Two bars, one at the front and one at the rear, tie the end plates of a flower trimmer together near the floor and carry its floor pan. Please design the bar; we need 400 a year.

The plates' inner faces are 620 mm apart. Each plate is 12 mm thick and offers two countersunk holes for M6 x 25 screws, one above the other, 16 mm apart. The pan's upper face lies 15 mm below the middle of that pair. Its two holes, for M4 x 10 screws from below, are 258 mm either side of mid-length, in the plane of the M6 holes. The pan is 1.5 mm thick.

Pan, switch box, suction trough and hose hang on the two bars with about 100 N, up to 60 N on one. There is 12 mm free on each side of the screw plane. The place is indoors, with damp leaf and alcohol wipes.

The bar has to set the plates' distance squarely and hold the pan, so square ends and sound threads matter more than strength. With 30 N at each pan screw, 52 mm from the end, a section 30 mm high and 12 mm thick sees under 1 MPa.

I take that section as aluminium 6061-T6 stock, sawn to 620 mm and drilled. Standing on edge, it puts its underside on the pan and has room for both M6 threads in each end. The 12 mm thickness leaves 3 mm of metal on each side of an M6 thread.

The end threads are 16 mm deep, because a 25 mm screw reaches 13 mm past the plate. The two M4 threads underneath are 10 mm deep for the 8.5 mm that passes the pan. All are drilled three pitches deeper, so that the tap has room.

CAD program (OpenSCAD, mm):

```openscad
// Low bar, drawn lying flat about its middle: -y is down in use, toward the pan.

$fn = 96;

eps = 0.01;

// the two ends, as signs of x
FEED = -1;
OUTLET = 1;
SIDES = [OUTLET, FEED];

PITCH = [[2.5, 0.45], [3, 0.5], [4, 0.7], [5, 0.8], [6, 1], [8, 1.25]];  // ISO coarse threads
LENGTH = 650;
SKIN = 3;
PLATE = 12;
OUTER = LENGTH / 2 - SKIN;
INNER = OUTER - PLATE;
PAN_SCREW_X = 258;

// cross bars and blind threads
BAR_W = 30;
BAR_H = 12;
BAR_PITCH = 16;
BAR_THREAD = 16;
EDGE_THREAD = 10;

// A blind thread, drilled three pitches deeper; it goes down from z = 0.
module tapped(size, depth) {
    pitch = lookup(size, PITCH);
    drilled = depth + 3 * pitch;
    translate([0, 0, -depth])
        cylinder(d = size, h = depth + eps);
    translate([0, 0, -drilled])
        cylinder(d = size - pitch, h = drilled);
}

module cross_bar() {
    difference() {
        cube([2 * INNER, BAR_W, BAR_H], center = true);
        for (s = SIDES, k = [-1, 1])
            translate([s * INNER, k * BAR_PITCH / 2, 0])
                rotate([0, s * 90, 0])
                    tapped(6, BAR_THREAD);
    }
}

difference() {
    cross_bar();
    for (s = SIDES)
        translate([s * PAN_SCREW_X, -BAR_W / 2, 0])
            rotate([90, 0, 0])
                tapped(4, EDGE_THREAD);
}
```
